Between a printer's heater block at 240 °C and its cooled heat sink we need a tube that carries the filament but little heat. The heater has 40 W; lose no more than 8 W upward.

Datum: the sink's underside. Above it is an M6 hole 13 mm deep, with a flat floor and a 3.2 mm bore beyond. The heater block's top lies 3 mm below the datum and has an M6 thread right through. The nozzle screws up from below and seals against the tube's end, 6 mm under the block's top.

Filament is 2.85 mm and is pushed with up to 50 N, which tries to drive the nozzle off. Its tip must not catch on the way in. The sink stays near 40 °C. 300 a year.

The heat limit decides the material. Stainless 303 conducts about 16 W/m K and turns well.

In the 3 mm gap the tube is thinned to 4.1 mm outside, round a 3.2 mm bore. That leaves 5.2 mm² of metal, and with 200 K across it about 5.5 W gets through. At the full 6 mm diameter it would be some 20 W.

The same neck carries the feed force: 50 N over 5.2 mm² is 10 MPa. Its wall is only 0.45 mm, so a sideways knock on the nozzle is the real danger.

Below the neck are 6 mm of M6 thread for the block, above it 10 mm for the sink. The last 3 mm is a plain 4.8 mm pilot, which tightens against the floor of the sink's hole and closes the joint. There the bore opens in a 60° cone to 3.9 mm.

The part in build123d (millimetres):

```python
"""Throat. Its lower end, where the nozzle seals, lies on z = 0; the sink's underside is at z = 9."""

from build123d import *

FILAMENT_BORE = 3.2
LEAD_IN_ANGLE = 60
LEAD_IN_D = 3.9
THROAT_UP, THROAT_NECK, THROAT_DOWN, THROAT_NECK_D = 10, 3, 6, 4.1  # of cold-drawn bar
THROAT_PILOT, THROAT_PILOT_D = 3, 4.8
SINK_THREAD = THROAT_UP + THROAT_PILOT
UP = (Align.CENTER, Align.CENTER, Align.MIN)
THROAT_L = THROAT_DOWN + THROAT_NECK + SINK_THREAD

with BuildPart() as throat:
    Cylinder(3, THROAT_L - THROAT_PILOT, align=UP)
    chamfer(throat.edges().filter_by(GeomType.CIRCLE), 0.6)
    Cylinder(THROAT_PILOT_D / 2, THROAT_L, align=UP)  # the pilot draws up on the floor of the sink's hole
    with Locations((0, 0, THROAT_DOWN)):
        Cylinder(4, THROAT_NECK, align=UP, mode=Mode.SUBTRACT)
        Cylinder(THROAT_NECK_D / 2, THROAT_NECK, align=UP)  # the thin neck keeps the heat down
    with Locations((0, 0, THROAT_L)):
        CounterSinkHole(FILAMENT_BORE / 2, LEAD_IN_D / 2, counter_sink_angle=LEAD_IN_ANGLE)

result = throat.part
```
